The rear corners of an army-style parade cart need dummy bolt heads, 80 a year, two on each 3 mm steel end plate. Measured from the plate's lower rear corner, they sit 26 forward and 43 up, and 15 forward and 212 up. They carry nothing, but guests walk past them, and they may stand no more than 27 out from the plate, where the cart's widest panels end.

The upper place sets the diameter: its centre is only 15 from the plate's edge, so a 26 mm stud leaves 2 mm beside it for the weld. The stud stands 14 out, well inside the 27 allowed.

For 8 mm it is a plain cylinder, like a heavy bolt head; then a cone brings it down to a 16 mm flat, which takes away the corner that could catch a sleeve. It is turned from mild steel bar, which welds directly to the plate and takes the same paint. No thread or hole is needed, as it fastens nothing.

The model, in build123d:

```python
"""Guard stud."""

from build123d import *

GUARD_STUD_PROFILE = [(0, 0), (13, 0), (13, 8), (8, 14), (0, 14)]


def bore_of(hole):
    """A socket keeps the cone that the drill's point leaves."""
    if hole.kind == "socket":
        return Plane(hole.at, z_dir=hole.along).location * revolved([(0, 0), (hole.d / 2, 0), (hole.d / 2, hole.depth), (0, hole.depth + 0.3 * hole.d)]).solid()
    return Solid.make_cylinder(hole.d / 2, hole.depth, Plane(hole.at, z_dir=hole.along))


def revolved(profile, *holes):
    """A round piece about z, from its half section (r, z)."""
    with BuildPart() as part:
        with BuildSketch(Plane.XZ):
            Polygon(*profile, align=None)
        revolve(axis=Axis.Z)
        for hole in holes:
            add(bore_of(hole), mode=Mode.SUBTRACT)
    return part.part


result = revolved(GUARD_STUD_PROFILE)
```
